The left half-shell of a toy robot's wheel drive closes over a frame that carries two motors and their gears. Positions are in mm behind and above the wheel axis; "out" counts leftward from the frame's middle. The frame's face lies 0.8 out, 20.4 mm high from −15.9 to 10.6, then 36.8 mm high to 63.9. The output hub, 6.8 mm in diameter, ends 14.7 out and holds a 4.7 mm cross axle; the wheel loads it with about 9 N. Steel pins of 2 mm at (10.50, 0), (18.78, 3.52) and (26.42, 8.29) end 13.0, 13.4 and 14.5 out. The right wheel's motor, 20.1 × 15.1 mm, lies at (35.42, −8.29), its end cap 21.4 out, with terminals 3 mm longer. Screws of 2.2 mm enter from this side at (14.4, ±14.6) and (60.1, ±14.6); frame pegs of 2 mm stand at (−13, ±7.3). Side bricks at 16 out are pinned at (−8, 0) and (56, 0), but leave 8 to 48 free. A brick sits on the nose, 4 behind the axis. 60,000 a year.

Most of the drive fits within 15.9 mm, but the right wheel's motor does not. So the shell is flat against the side bricks, and a cup stands 10.4 mm out of it in their gap. Inside, two ribs hold the motor by the rim of its end cap, clear of its bearing and terminals.

The output hub runs in a sleeve of 7.1 mm bore, 2.4 mm long. The 6.8 mm hub fills 2.2 mm of that length; over 6.8 × 2.2 mm, 9 N gives about 0.6 MPa, so plain ABS serves as the bearing. Each gear pin's end rests in a 2.2 mm hole, which allows for scatter between frame and shell.

Walls are 1.3 mm. The brick pins snap behind barrels 7.0 mm long. Screw heads sink into wells and bear on 1.2 mm of plastic next to the frame; two holes of 2.3 mm find the frame's pegs. Six studs on the nose take bricks, and two more look forward from the step below it. Slides form these studs, and the mould parts at the rim.

The part in CadQuery (millimetres):

```python
"""Twin shell left."""

import math
import cadquery as cq

PITCH = 8
PLAY = 0.1  # each side of a brick stands back from the grid
STUD_D = 4.88
STUD_H = 1.7
ROOF = 1.1
RIB = 1
DRAFT = 0.6
HOLE_D = 4.88
SINK_D = 6.2
SINK_H = 0.8
HOLE_LAND = 2.8  # the length of a hole that has no draft
BARREL_D = 6.8  # wall round a pin hole
PIN_SEAT = PITCH - 2 * PLAY - SINK_H  # from a face to the edge behind which the lips catch
MODULE = 0.5
PINION_TEETH = 10
WHEEL_TEETH = 26
OUTPUT_TEETH = 32
WHEEL_W = 2.5
FIRST_LAYER = 4.8  # underside of the wheel next to the output
GEAR_STEP = 2.8  # from one layer of wheels to the next
GEAR_PIN_REST = 2.2  # the hole in the shell that backs a pin's free end
GEAR_BOSS_D = 4
GEAR_FLOAT = 0.2
OUTPUT_Z = 1.1  # gearbox heights count from the middle of the motor frame
OUTPUT_HUB = (6.9, 14.7)  # diameter, upper end
OUTPUT_SLEEVE = (7.1, 9.4, 2.4)  # bore, outside, length of the hub's bearing
AXLE_CLEAR = 5.2
MOTOR_D = 20.1
MOTOR_FLATS = 15.1
MOTOR_BODY = 25
MOTOR_TABS = 3
MOTOR_STOP = (8.3, 1.2)  # two ribs bear on the rim of the end cap: from the axis, thickness
MOTOR_SHAFT = (2, 9)
SHELL = 1.3
FRAME_T = 1.6
CRADLE = 1  # wall round a motor's can
SCREW_CLEAR = 2.4
SCREW_WELL = 4.5
SCREW_SEAT = 1.2  # plastic under a screw's head
PEG_HOLE = 2.3
CORNER = 0.6  # radius in the corners of a shell
TWIN_HALF = 2 * PITCH - PLAY
TWIN_ENDS = (-15.9, 10.6, 63.9)  # nose, step, rear
TWIN_HEIGHTS = (10.2, 18.4)  # half height of nose and body
TWIN_HEADINGS = (0, 23, 32, 0)  # from each axis to the next, output first
TWIN_HOLES = (-PITCH, 7 * PITCH)
TWIN_SCREWS = [(along, way * 14.6) for along in (14.4, 60.1) for way in (1, -1)]
TWIN_PEGS = [(-13, 7.3), (-13, -7.3)]
TWIN_STUD_DROP = 14.2  # the forward studs under the chassis


def row(count):
    return [(k - (count - 1) / 2) * PITCH for k in range(count)]


def turned(profile, spots):
    """Turns a profile of radii and heights, and sets a copy at each spot."""
    core = cq.Workplane("XZ").polyline(profile).close().revolve(360, (0, 0, 0), (0, 1, 0)).val()
    return cq.Workplane("XY").pushPoints(spots).eachpoint(lambda loc: core.moved(loc))


def rounds(diameter, start, end, draft=0, spots=((0, 0),)):
    """Round pieces from one height to another; with draft they narrow on the way."""
    near = diameter / 2
    far = near - abs(end - start) * math.tan(math.radians(draft))
    return turned([(0, start), (near, start), (far, end), (0, end)], spots)


def block(wide, long, at, start, end):
    """A rectangular piece that widens by the draft from start to end."""
    more = 2 * (end - start) * math.tan(math.radians(DRAFT))
    return (
        cq.Workplane("XY", origin=(*at, start))
        .rect(wide, long)
        .workplane(offset=end - start)
        .rect(wide + more, long + more)
        .loft(ruled=True)
    )


def cup_block(wide, long, radius, at, start, end):
    """A rectangular piece with round corners that narrows by the draft from start to end."""
    outline = cq.Sketch().rect(wide, long).vertices().fillet(radius)
    return cq.Workplane("XY", origin=(*at, start)).placeSketch(outline).extrude(end - start, taper=DRAFT)


def pin_holes(face, spots, depth):
    """Standard pin holes, sunk at the mouth, from a face downward."""
    waist = depth - HOLE_LAND
    flare = (waist - SINK_H) * math.tan(math.radians(DRAFT))
    profile = [
        (0, face),
        (SINK_D / 2, face),
        (SINK_D / 2 - PLAY / 2, face - SINK_H),
        (HOLE_D / 2 + flare, face - SINK_H),
        (HOLE_D / 2, face - waist),
        (HOLE_D / 2, face - depth),
        (0, face - depth),
    ]
    return turned(profile, spots)


def train(headings):
    """The axes of a gear train, from the output to the motor."""
    axes = [(0, 0)]
    for k, heading in enumerate(headings):
        distance = MODULE * (PINION_TEETH + (WHEEL_TEETH if k else OUTPUT_TEETH)) / 2
        angle = math.radians(heading)
        axes.append((axes[-1][0] + distance * math.cos(angle), axes[-1][1] + distance * math.sin(angle)))
    return axes


def layer(k):
    """Height of the underside of the k-th wheel, counted from the output."""
    return FIRST_LAYER + (k - 1) * GEAR_STEP if k else OUTPUT_Z


def motor_face(headings):
    return layer(len(headings) - 1) + WHEEL_W - MOTOR_SHAFT[1] - 0.3


def pin_seat(headings, k):
    """Lower end and length of the steel pin under the k-th gear."""
    if k == len(headings) - 1:
        return motor_face(headings) + CRADLE - PLAY, 10
    return (-0.6 if k < 3 else 2), 14


def twin_plan(by=0):
    """Corners of the shell's outline, set in by a distance."""
    (nose, step, rear), (low, high) = TWIN_ENDS, TWIN_HEIGHTS
    half = [(nose + by, low - by), (step + by, low - by), (step + by, high - by), (rear - by, high - by)]
    return [(x, -y) for x, y in half] + half[::-1]


def case(start, end):
    """An open shell from the rim at start to its closed face at end."""
    outside = cq.Workplane("XY", origin=(0, 0, start)).polyline(twin_plan()).close().extrude(end - start, taper=DRAFT)
    # a room that is open at start, with a radius in its corners and round its floor
    plan = twin_plan(SHELL)
    rounded = cq.Sketch().polygon([*plan, plan[0]]).vertices().fillet(2 * CORNER)
    room = (
        cq.Workplane("XY", origin=(0, 0, start))
        .placeSketch(rounded)
        .extrude(end - SHELL - start, taper=DRAFT)
        .faces(">Z")
        .edges()
        .fillet(CORNER)
    )
    return outside.cut(room)


def gear_seats(body, headings, top):
    """Under the closed face of a gear case: the output's bearing, and a boss for each pin."""
    bore, outside, long = OUTPUT_SLEEVE
    shoulder = OUTPUT_HUB[1] + GEAR_FLOAT
    body = (
        body.union(rounds(outside, top - PLAY, shoulder - long, DRAFT))
        .cut(rounds(bore, shoulder, 0))
        .cut(rounds(AXLE_CLEAR, 0, top))
    )
    for k, axis in enumerate(train(headings)[1:-1], 1):
        foot = layer(k) + WHEEL_W + GEAR_FLOAT
        body = body.union(rounds(GEAR_BOSS_D, foot, top - PLAY, -DRAFT, [axis]))
        body = body.cut(rounds(GEAR_PIN_REST, foot, sum(pin_seat(headings, k)) + PLAY, DRAFT, [axis]))
    return body


def bosses(body, diameter, spots, rim, face):
    """Round bosses from a shell's rim to its closed face; each is filled into its corner."""
    body = body.union(rounds(diameter, rim, face, -DRAFT, spots))
    for x, y in spots:
        corner = min(twin_plan(), key=lambda p: math.hypot(p[0] - x, p[1] - y))
        fill = abs(corner[0] - x) - SHELL / 2
        at = (x + math.copysign(fill / 2, corner[0] - x), y + math.copysign(fill / 2, corner[1] - y))
        body = body.union(block(fill, fill, at, rim, face))
    return body


def screw_wells(body, spots, rim, face):
    """Sunk seats for screws that enter at face and leave at rim."""
    seat = rim + SCREW_SEAT
    return (
        bosses(body, SCREW_WELL + 2 * RIB, spots, rim, face)
        .cut(rounds(SCREW_WELL, seat, face, -DRAFT, spots))
        .cut(rounds(SCREW_CLEAR, rim, seat, spots=spots))
    )


def motor_stops(body, x, y, cap, floor):
    """Two ribs that hold a motor in its cup by the rim of its end cap, clear of its rear bearing and its terminals."""
    near, thick = MOTOR_STOP
    long = MOTOR_D / 2 + RIB - near
    for way in (1, -1):
        body = body.union(block(long, thick, (x + way * (near + long / 2), y), cap + PLAY, floor))
    return body


rim, (x, y) = FRAME_T / 2, train(TWIN_HEADINGS)[-1]
cap = MOTOR_BODY - motor_face(TWIN_HEADINGS)
cup = cap + MOTOR_TABS + 0.6 + SHELL
wide, long = MOTOR_D + 0.4, MOTOR_FLATS + 0.4
holes = [(along, 0) for along in TWIN_HOLES]

piece = (
    case(rim, TWIN_HALF)
    .union(cup_block(wide + 2 * SHELL, long + 2 * SHELL, 1 + SHELL, (x, -y), TWIN_HALF, cup))
    .cut(cup_block(wide, long, 1, (x, -y), TWIN_HALF - SHELL - PLAY, cup - SHELL))
)
piece = motor_stops(piece, x, -y, cap, cup - PLAY)
piece = piece.union(rounds(BARREL_D, TWIN_HALF - PIN_SEAT, TWIN_HALF, -DRAFT, holes))
piece = gear_seats(piece, TWIN_HEADINGS, TWIN_HALF)
piece = piece.cut(pin_holes(TWIN_HALF, holes, PITCH))
piece = screw_wells(piece, TWIN_SCREWS, rim, TWIN_HALF)
piece = bosses(piece, GEAR_BOSS_D, TWIN_PEGS, rim, TWIN_HALF)
piece = piece.cut(rounds(PEG_HOLE, rim, TWIN_HALF - SHELL, DRAFT, TWIN_PEGS))

columns = [z for z in row(4) if z > 0]
on_top = (
    cq.Workplane("ZX", origin=(0, TWIN_HEIGHTS[0] - ROOF / 2, 0))
    .pushPoints([(z, along - PITCH / 2) for along in row(3) for z in columns])
    .circle(STUD_D / 2)
    .extrude(STUD_H + ROOF / 2)
)
in_front = (
    cq.Workplane("ZY", origin=(TWIN_ENDS[1] + ROOF / 2, 0, 0))
    .pushPoints([(z, -TWIN_STUD_DROP) for z in columns])
    .circle(STUD_D / 2)
    .extrude(STUD_H + ROOF / 2)
)

result = piece.union(on_top).union(in_front)
```
